- Closes a wheel bearing's housing where a turning axle leaves it, keeps grease in and holds the bearing in place.
- Datum: the housing's outer face. Bore 120 H7; the bearing's outer ring, 120 mm across, starts 14.5 mm inside.
- Three M10 threads, 20 mm deep, at 120° on a 150 mm circle.
- The axle is 60 mm thick from 6 mm inside the face outward. Further in come a 65 mm journal and a circlip that sweeps 77 mm.
- Shaft seal: 60 × 80 × 8 mm.
- Through the outer ring the wheel can push outward with 9 kN.
- The outer ring needs a few tenths of a millimetre of play between this cap and an equal stop opposite.
- Dust outside, grease inside, 18.5 rpm.
- Needed: 200 a year.

One casting does three jobs, stacked along the axle. A spigot 119.9 mm across centres the cap and reaches 14.3 mm in, which leaves 0.2 mm at the outer ring. With the same at the far side, the ring has 0.4 mm. General tolerances, ±0.2 mm on each spigot's length and ±0.3 mm on the housing's 60 mm width, could use that up and clamp the ring. Hold all three to ±0.1 mm, and at least 0.1 mm stays.

Inside, the bore steps down. It is 100 mm wide around the circlip and the journal's end, 80 mm for the seal, and 64 mm through a 2 mm wall that stops the seal and clears the axle by 2 mm all round.

The flange is 10 mm thick and follows the screws: a 74 mm radius with three 13 mm lobes, rather than a full disc. The 9 kN thrust puts 3 kN on each M10 screw.

Cast iron suits this compact, lightly stressed part. It is sand cast with 2° of draft, turned from the spigot's side, with spigot and seal seat in one chucking, faced outside to leave the 2 mm wall, drilled in a jig and tumbled.

The model, in FreeCAD:

```python
"""Drive cap."""

import math
import FreeCAD as App
import Part
from FreeCAD import Vector

DRAFT = 2  # degrees, on all sand castings
CAP_PCD = 150
CAP_R = 74
CAP_LOBE_R = 13
CAP_T = 10
CAP_SPIGOT_D, CAP_SPIGOT_L, CAP_BORE = 119.9, 14.3, 100  # leaves the outer ring 0.4 of play
AXLE_SEAL = (60, 80, 8)
SEAL_LIP = 2  # the cap's wall behind a seal
M10_CLEAR = 11


def polar(r, angle, z=0):
    return Vector(r * math.cos(angle), r * math.sin(angle), z)


def half_section(points):
    """The sketch that a round piece is revolved from: corners as (radius, z)."""
    corners = [Vector(r, 0, z) for r, z in points]
    return Part.Face(Part.makePolygon(corners + corners[:1]))


def cap_outline(z=0, inset=0):
    """The cap's outline at height z, drawn in by inset, with its inner corners rounded."""
    fillet_r = 10
    to_lobe, to_fillet = CAP_PCD / 2, CAP_R + fillet_r
    between = CAP_LOBE_R + fillet_r
    spread = math.acos((to_lobe**2 + to_fillet**2 - between**2) / (2 * to_lobe * to_fillet))
    r, lobe_r = CAP_R - inset, CAP_LOBE_R - inset

    def fillet_arc(start, end, centre):
        middle = ((start + end) * 0.5 - centre).normalize()
        return Part.Arc(start, centre + middle * (fillet_r + inset), end)

    arcs = []
    for i in range(3):
        a = math.radians(120 * i)
        lobe = polar(to_lobe, a, z)
        before, after = polar(to_fillet, a - spread, z), polar(to_fillet, a + spread, z)
        p1 = polar(r, a - spread, z)
        p2 = lobe + (before - lobe) * (lobe_r / between)
        p3 = lobe + (after - lobe) * (lobe_r / between)
        p4 = polar(r, a + spread, z)
        p5 = polar(r, a + math.radians(120) - spread, z)
        arcs += [
            fillet_arc(p1, p2, before),
            Part.Arc(p2, polar(to_lobe + lobe_r, a, z), p3),
            fillet_arc(p3, p4, after),
            Part.Arc(p4, polar(r, a + math.radians(60), z), p5),
        ]
    return Part.Wire([arc.toShape() for arc in arcs])


def stepped_bore(bores, mouth, lead=1):
    """Corners (radius, z) of a bore that narrows from its mouth, with a lead-in on each step longer than four times lead."""
    points, way = [], math.copysign(1, bores[0][1] - mouth)
    for d, end in bores:
        c = lead if abs(end - mouth) > 4 * lead else 0
        points += [(d / 2 + c, mouth), (d / 2, mouth + way * c)][c == 0:] + [(d / 2, end)]
        mouth = end
    return points


DRIVE_CAP = [(CAP_BORE, CAP_T - SEAL_LIP - AXLE_SEAL[2] - 2), (AXLE_SEAL[1], CAP_T - SEAL_LIP), (AXLE_SEAL[0] + 4, CAP_T)]
inside = stepped_bore(DRIVE_CAP, -CAP_SPIGOT_L)

lid = Part.makeLoft([cap_outline(), cap_outline(CAP_T, CAP_T * math.tan(math.radians(DRAFT)))], True, True)
spigot = half_section([(0, 0), (0, -CAP_SPIGOT_L), (CAP_SPIGOT_D / 2 - 1, -CAP_SPIGOT_L), (CAP_SPIGOT_D / 2, 1 - CAP_SPIGOT_L), (CAP_SPIGOT_D / 2, 0)])
lid = lid.fuse(spigot.revolve(Vector(0, 0, 0), Vector(0, 0, 1), 360)).removeSplitter()
bore = half_section([(0, -CAP_SPIGOT_L), *inside, (0, inside[-1][1])])
lid = lid.cut(bore.revolve(Vector(0, 0, 0), Vector(0, 0, 1), 360))
for i in range(3):
    lid = lid.cut(Part.makeCylinder(M10_CLEAR / 2, CAP_T + 2, polar(CAP_PCD / 2, math.radians(120 * i), -1)))

result = lid.removeSplitter()
Part.show(result)
```
